Between the plastic key and the plastic barrel of a small air tap, something must seal against -30 to 65 kPa and hold the key wherever a finger leaves it. At mid-height, z = 0, the greased key is 6 mm across and the barrel's bore 8.6 mm; a 2.1 mm air passage crosses both along y. The barrel has two half-round grooves at ±x, 1.2 mm wide and closed at z = 1, a floor at z = 4, and its mouth at z = -5.4, where two lugs of the key reach in over the gap as far as z = -4.2. This part goes in first and the key second, both from the -z side, and the key then turns by 90°. Make it for 100,000 taps a year.

The gap between key and barrel is 1.3 mm. I fill it with an NBR sleeve of 8.9 mm outside and 5.6 mm bore, whose 1.65 mm wall is squeezed by 21%. That seals, and its friction holds the key with an estimated 60 N mm, which is to be tested.

Squeezed rubber has to go somewhere. The sleeve is 5.6 mm long and grows by about 1.5 mm, and I leave 1.2 mm free at the floor and more at the mouth.

Two ribs fit the barrel's grooves and stop at their closed ends. They keep the sleeve from turning with the key, and hold its 2.5 mm ports over the 2.1 mm passage.

The leading outer edge and the bore's mouth are bevelled, so neither insertion shaves the rubber. The mould parts at an end face, to keep flash off the sealing surfaces. Two side pins form the ports, and any flash where they meet the core or pass through the cavity's wall is trimmed from the bore and the outside.

The model, in build123d:

```python
"""Stopcock liner."""

import math
from build123d import *

BARREL_D = 11.4
BARREL_BORE = 8.6
LINER_D, LINER_BORE, LINER_L, LINER_PORT, LINER_RIB, LINER_RIB_END = 8.9, 5.6, 5.6, 2.5, 1.2, 1


def course(corners, closed=False, heights=None):
    """Lines through the corners, each rounded by its radius."""
    points, edges, turns = [Vector(*c[:2], z) for c, z in zip(corners, heights or [0] * len(corners))], [], []
    for k, (c, p) in enumerate(zip(corners, points)):
        if len(c) < 3:
            turns.append((p, p))
            continue
        u, v = (points[k - 1] - p).normalized(), (points[(k + 1) % len(points)] - p).normalized()
        half = math.radians(u.get_angle(v)) / 2
        a, b = p + u * (c[2] / math.tan(half)), p + v * (c[2] / math.tan(half))
        turns.append((a, b, p + (u + v).normalized() * (c[2] / math.sin(half) - c[2])))
    for k, s in enumerate(turns):
        if len(s) == 3:
            edges.append(Edge.make_three_point_arc(s[0], s[2], s[1]))
        if closed or k < len(turns) - 1:
            edges.append(Edge.make_line(s[1], turns[(k + 1) % len(turns)][0]))
    return Wire(edges)


def patch(corners):
    face = Face(course(corners, closed=True))
    return face if face.normal_at().Z > 0 else -face


def turned(profile, axis=Axis.Z):
    """A solid of revolution from corners (radius, height), about Z or Y."""
    with BuildPart() as part:
        with BuildSketch(Plane.XZ if axis == Axis.Z else Plane.XY):
            add(patch(profile))
        revolve(axis=axis)
    return part.part


def liner_ribs(start, end, width):
    """Two ribs key the liner to the barrel. They seat at their ends, so that it has room to grow both ways."""
    return [Pos(side * BARREL_BORE / 2, 0, start) * Solid.make_cone(width / 2 + 0.05, width / 2, end - start) for side in (-1, 1)]


half, outer, inner = LINER_L / 2, LINER_D / 2, LINER_BORE / 2
with BuildPart() as liner:
    add(turned([(inner + 0.3, -half), (outer, -half), (outer, half - 0.4), (outer - 0.3, half), (inner, half), (inner, 0.4 - half)]))
    add(liner_ribs(-half, LINER_RIB_END, LINER_RIB))
    Cylinder(LINER_PORT / 2, BARREL_D, rotation=(90, 0, 0), mode=Mode.SUBTRACT)

result = liner.part
```
